- Needed: 1,440 a year.
- Job: keep chemical spray that enters an open body corner of a spraying aircraft away from the electronics further in.
- Datum: the body's centre, x outward along the arm, heights from mid-body.
- Floor and ceiling: flat plates, 44 mm apart.
- The arm's hinge fork stands in the corner from x = 142 outward. Its outer faces lie at y = ±16.5 and reach from floor to ceiling.
- The arm's latch slides in the fork, 6 mm above mid-height. Pulled open, its screw's head comes in to x = 137 at y = 0, and its two 10 mm knobs, which stand out to y = ±28.7, come in to x = 177.
- The two body walls have their inner faces 172 mm from the centre, square to lines at ±30° from the arm. Each wall ends 63 mm from its own middle, near the fork.
- A cable loom 8.5 mm thick crosses at x = 134, 6 mm below mid-height. It is already in place when this part goes in from above, before the ceiling is fitted.
- No load but splashes and vibration.

Three things must be closed at once: the plates above and below, the walls at the sides, and a loom that can't be threaded. Soft closed-cell foam does all three. The strip is laser-cut flat from 3 mm self-adhesive sheet and shaped warm over a form.

It is 45 mm high in a 44 mm gap, so each edge is squeezed by 0.5 mm. The back passes behind the fork with its wet face at x = 134, 8 mm clear of the fork and 3 mm clear of the latch screw's head when the latch is open. The sides lie along the fork's outer faces, where they stick, then flare by 30° to meet the walls square, 1.9 mm clear of the open latch's knobs. The tips are 0.5 mm too long and press on the walls, 1 mm in from their ends. The bends have a 3 mm inner radius, which the foam takes without creasing.

An 8.5 mm hole fits the loom. A slit from the hole to the lower edge lets the strip drop over it and close again.

The model, in CadQuery:

```python
"""Splash guard."""

import math
import cadquery as cq

ARM_STEP = 60
BODY_H = 44  # between the plates
WALL_R = 172
WALL_L = 126
FOAM_T, FOAM_SQUEEZE, FOAM_BEND_R, FOAM_SLIT = 3, 0.5, 3, 0.4
SPLASH_BACK_R, SPLASH_LAP, LOOM_Z = 134, 1, -6  # its wet face from the centre, and from the wall's end; the loom's height at it
CHEEK_T, FORK_GAP = 6, 21
FORK_HALF = FORK_GAP / 2 + CHEEK_T
LOOM_D = 8.5
UP = (0, 0, 1)


def polar(r, angle):
    return (r * math.cos(math.radians(angle)), r * math.sin(math.radians(angle)))


def swung(point, angle):
    """A point turned about the z axis."""
    c, s = polar(1, angle)
    return (point[0] * c - point[1] * s, point[0] * s + point[1] * c, *point[2:])


def both_sides(half):
    """An outline from its half at +y."""
    return [(x, -y) for x, y in half] + half[::-1]


SPLASH_H, SPLASH_FLARE = BODY_H + 2 * FOAM_SQUEEZE, ARM_STEP / 2  # its wings meet the walls square
SPLASH_TIP = swung((WALL_R + FOAM_SQUEEZE, SPLASH_LAP + FOAM_T / 2 - WALL_L / 2), SPLASH_FLARE)
SPLASH_SIDE = FORK_HALF + FOAM_T / 2
SPLASH_KNEE = (SPLASH_TIP[0] - (SPLASH_TIP[1] - SPLASH_SIDE) / math.tan(math.radians(SPLASH_FLARE)), SPLASH_SIDE)
SPLASH_LINE = [(SPLASH_BACK_R - FOAM_T / 2, SPLASH_SIDE), SPLASH_KNEE, SPLASH_TIP]  # half of the strip's middle line, from the body's centre

middle = cq.Wire.makePolygon([cq.Vector(x, y, 0) for x, y in both_sides(SPLASH_LINE[::-1])]).fillet(FOAM_BEND_R + FOAM_T / 2)
strip = (
    cq.Workplane(cq.Plane(origin=middle.positionAt(0), xDir=UP, normal=middle.tangentAt(0)))
    .rect(SPLASH_H, FOAM_T)
    .sweep(middle)
)

loom_hole = (
    cq.Workplane("YZ", origin=(SPLASH_BACK_R, 0, LOOM_Z))
    .circle(LOOM_D / 2)
    .extrude(-FOAM_T)
)
slit = (
    cq.Workplane("YZ", origin=(SPLASH_BACK_R, 0, LOOM_Z - SPLASH_H / 2))
    .rect(FOAM_SLIT, SPLASH_H)
    .extrude(-FOAM_T)
)

result = strip.cut(loom_hole.union(slit))
```
